Cables inside a robot's elbow are reached through a hand hole in its side. The hole needs a removable cover, with room behind it for spare loops of cable.

Measured from the hole's centre, on the casting's flat side:

- Hole: 50 mm across
- M4 threads: 46 mm back and 8 mm up; 44 mm forward and 36 mm up
- A round barrel runs fore and aft above the hole: radius 84 mm at its widest, axis 135 mm up and 62 mm behind the flat, so it stands 22 mm proud. Above its axis it is drawn up to 131 mm. Its rear end rounds off: radius 79 mm at 36 mm back, and 64 mm at 54 mm back, where it ends
- The flat's upper edge: about 21 mm up at 66 mm back, 26 mm up at 36 mm back, 37 mm up at 16 mm forward and 70 mm up at 46 mm forward. Above it the casting falls away, and the gap under the barrel is open to the rear
- The cover must also shield the corner under the barrel, up to the barrel's mid-height, without touching it
- Clear depth over the hole's centre: at least 45 mm
- Splashes and chips, not submersion
- Yearly need: 60

The awkward neighbour is the barrel. The cover has to start on a flat side and finish against a cylinder that stands proud of it. Printed in PA12, that costs nothing extra: I cut the shell with the barrel's own shape, rounded end included, 1 mm larger, so the edge clears it everywhere without rubbing. The widest section run straight through would be simpler, but at the rounded rear end its gap would grow to 21 mm.

The outline is nine-sided, from 36 below the hole's centre to 152 above it. The sides go straight out for 36, then lean in to a smaller flat end at 66 from the casting. With 3 mm walls, about 51 is clear over the hole's centre for cable loops, and 60 farther up, between the back wall and the flat end.

Two M4 × 16 screws hold it, one on each side of the hole. They sit in wells, on 8 mm of solid nylon, so short screws reach the casting. Along the barrel, the gap of 1 to 1.4 mm sheds splashes and chips but is no seal, which is all that the brief asks.

Above the flat's upper edge the casting gives the cover no back. A plain shell would leave an opening there about 45 mm high over the hole, and higher behind it, into the gap under the barrel. A 3 mm back wall in the plane of the flat closes it. The wall laps the flat's edge by at least 4 mm, stays clear of the hole and runs up to the barrel. Tuck the cable loops up inside the cover before it goes on, or this wall will pinch them against the flat.

The part in CadQuery (millimetres):

```python
"""Harness cover. The hole's centre lies at x = -168, y = -62, z = 80; -x is forward, -y points out of the casting's flat side and z is up."""

import math
import cadquery as cq


def polar(radius, degrees):
    return radius * math.cos(math.radians(degrees)), radius * math.sin(math.radians(degrees))


CLEARANCE = 4.5  # M4
COUNTERBORE = 8
J4_UP = 215
HOOD_WALL = 3
ELBOW_SIDE = -62
J4_BARREL = [(-262, 81, 98), (-236, 83, 121), (-208, 84, 130), (-180, 84, 131), (-155, 83, 131), (-132, 79, 127), (-120, 73, 120), (-114, 64, 110)]  # x, radius, height above its axis
SIDE_COVER = [(-256, 164), (-224, 214), (-176, 232), (-132, 216), (-102, 160), (-100, 92), (-140, 50), (-172, 44), (-198, 66)]
SIDE_COVER_TOP, SIDE_COVER_Y = [(-226, 168), (-212, 196), (-180, 212), (-152, 202), (-122, 156), (-116, 108), (-150, 100), (-180, 100), (-204, 108)], -128
SIDE_COVER_BACK = [(-94, 94), (-186, 109), (-216, 141), (-260, 141), (-260, 240), (-94, 240)]  # the back wall: its lower edge laps the flat, and the shell and the barrel bound the rest
SIDE_COVER_SCREWS = [(-122, 88), (-212, 116)]
SCREW_GRIP, SCREW_SINK = 8, 70  # the thickness that the screws clamp and how deep the heads are sunk


def across_y(y):
    """The workplane square to the y axis; it looks along -y."""
    return cq.Workplane("XZ", origin=(0, y, 0))


def rod(d, y, length):
    """A rod at each screw, from y towards -y."""
    return across_y(y).pushPoints(SIDE_COVER_SCREWS).circle(d / 2).extrude(length)


def inset(points, by):
    """The outline drawn in all round."""
    sense = math.copysign(1, sum(a[0] * b[1] - a[1] * b[0] for a, b in zip(points, points[1:] + points[:1])))
    out = []
    for a, p, b in zip(points[-1:] + points, points, points[1:] + points[:1]):
        u = (cq.Vector(*p) - cq.Vector(*a)).normalized()
        v = (cq.Vector(*b) - cq.Vector(*p)).normalized()
        step = (u + v) * (sense * by / (1 + u.dot(v)))
        out.append((p[0] - step.y, p[1] + step.x))
    return out


def flowing(rows):
    """A smooth body through rows of (x, outline)."""
    return cq.Solid.makeLoft([
        cq.Workplane("YZ", origin=(x, 0, 0)).spline(points, periodic=True, makeWire=True).val()
        for x, points in rows
    ])


def egg(radius, top, wall=0):
    """The barrel's section: round below its axis, and drawn up above it. A negative wall makes it larger."""
    return [(y, J4_UP + z * ((top - wall) / (radius - wall) if z > 0 else 1)) for y, z in (polar(radius - wall, 22.5 * k - 80) for k in range(16))]


def faceted(wall):
    return (
        across_y(ELBOW_SIDE + wall / 3)
        .polyline(inset(SIDE_COVER, wall)).close()
        .copyWorkplane(across_y(-98 + wall / 2))
        .polyline(inset(SIDE_COVER, wall)).close()
        .copyWorkplane(across_y(SIDE_COVER_Y + wall))
        .polyline(inset(SIDE_COVER_TOP, wall)).close()
        .loft(ruled=True)
    )


back = across_y(ELBOW_SIDE + 2).polyline(SIDE_COVER_BACK).close().extrude(HOOD_WALL + 2)
room = faceted(HOOD_WALL).cut(back)  # leaves the back wall standing

# A printed shell whose screws sit in wells.
hollow = room.cut(rod(COUNTERBORE + 6, ELBOW_SIDE + 2, SCREW_GRIP + SCREW_SINK + 2))
cover = (
    faceted(0)
    .cut(hollow)
    .cut(rod(COUNTERBORE + 0.5, ELBOW_SIDE - SCREW_GRIP, SCREW_SINK))
    .cut(rod(CLEARANCE + 0.3, ELBOW_SIDE + 1, SCREW_GRIP + 1))
)

barrel = flowing([(x + 1, egg(radius, top, -1)) for x, radius, top in J4_BARREL])  # 1 mm off the barrel's side and end

result = cover.cut(cq.Workplane(obj=barrel))
```
